In each foot of the toy, two identical double gears sit one after the other in the reduction train. Design that gear: 400,000 a year, four in each robot.

It turns freely on a fixed 2 mm steel pin, between faces 5.9 mm apart. Measure heights from its lower end. A 10-tooth pinion, module 0.5, 20°, shifted outward by 0.4 module, drives it from 10.45 mm away, over the lowest 2.4 mm. That step reduces 3.2:1. Above that, in its second place, it drives a 30-tooth gear 9.95 mm away, which begins at height 2.9; in its first place it drives its own twin, 10.45 mm away.

In the second place a 2.8 mm shaft also passes 9.95 mm from the pin, beside the larger teeth. The worst tooth load is 10.7 N, on the output side, when the toy's clutch slips. The case is greased and closed.

Since the gear must drive its own twin, its small end has to equal the pinion that drives it: 10 teeth, shifted outward by 0.4 module to avoid undercut. The large end gets 32 teeth with the same shift inward. The two shifts cancel and the centre distance stays standard, less 0.05 mm for the play on the pins.

The inward shift also helps with the neighbouring shaft. The large gear's tips reach a radius of 8.3 mm and pass it with 0.25 mm to spare.

The large teeth are 2.4 mm wide, and the whole gear is 5.6 mm high, which leaves 0.3 mm of end play. At the output the teeth meet over 2.7 mm. With a form factor near 0.3, 10.7 N gives about 26 MPa, which acetal bears for the short time that the clutch slips.

The bore is 2.15 mm and needs no bush. I thin the web by 1 mm between hub and rim, so that the moulding cools evenly and stays round.

CAD program (CadQuery, mm):

```python
"""Cluster gear."""

import math
import cadquery as cq

LEAD_IN = 0.3  # the chamfer at the mouth of a bore
MODULE = 0.5
SHIFT = 0.4
BACKLASH = 0.1
PINION = 10
CLUSTER = 32
GEAR_BORE = 2.15
GEAR_W = 2.4
CLUSTER_H = 5.6


def polar(start, far, angle):
    return start[0] + far * math.cos(math.radians(angle)), start[1] + far * math.sin(math.radians(angle))


def toothed(teeth, shift):
    """The outline of an involute gear of 20 degrees, with a tooth on +X."""
    pitch, pressure = MODULE * teeth / 2, math.radians(20)
    base, root, tip = pitch * math.cos(pressure), pitch - MODULE * (1.25 - shift), pitch + MODULE * (min(shift, 0.3) + 1)
    inv = lambda a: math.tan(a) - a
    half = lambda r: math.degrees((MODULE * (math.pi / 2 + 2 * shift * math.tan(pressure)) - BACKLASH / 2) / (2 * pitch) + inv(pressure) - inv(math.acos(min(base / r, 1))))
    spot = lambda k, r, way: polar((0, 0), r, k * 360 / teeth + way * half(r))
    middle = (base + tip) / 2
    outline = cq.Workplane("XY").moveTo(*spot(0, root, -1))
    for k in range(teeth):
        outline = (
            outline.lineTo(*spot(k, base, -1))
            .threePointArc(spot(k, middle, -1), spot(k, tip, -1))
            .lineTo(*spot(k, tip, 1))
            .threePointArc(spot(k, middle, 1), spot(k, base, 1))
            .lineTo(*spot(k, root, 1))
        )
        if k < teeth - 1:
            outline = outline.lineTo(*spot(k + 1, root, -1))
    return outline.close()


gear = toothed(CLUSTER, -SHIFT).extrude(GEAR_W)
gear = gear.union(toothed(PINION, SHIFT).extrude(CLUSTER_H))

# the web is thinned between hub and rim
web = cq.Workplane("XY", origin=(0, 0, GEAR_W)).circle(5.9).circle(3.6).extrude(-1)
gear = gear.cut(web)

result = (
    gear.faces("<Z")
    .workplane(origin=(0, 0, 0))
    .cskHole(GEAR_BORE, GEAR_BORE + 2 * LEAD_IN, 90)
)
```
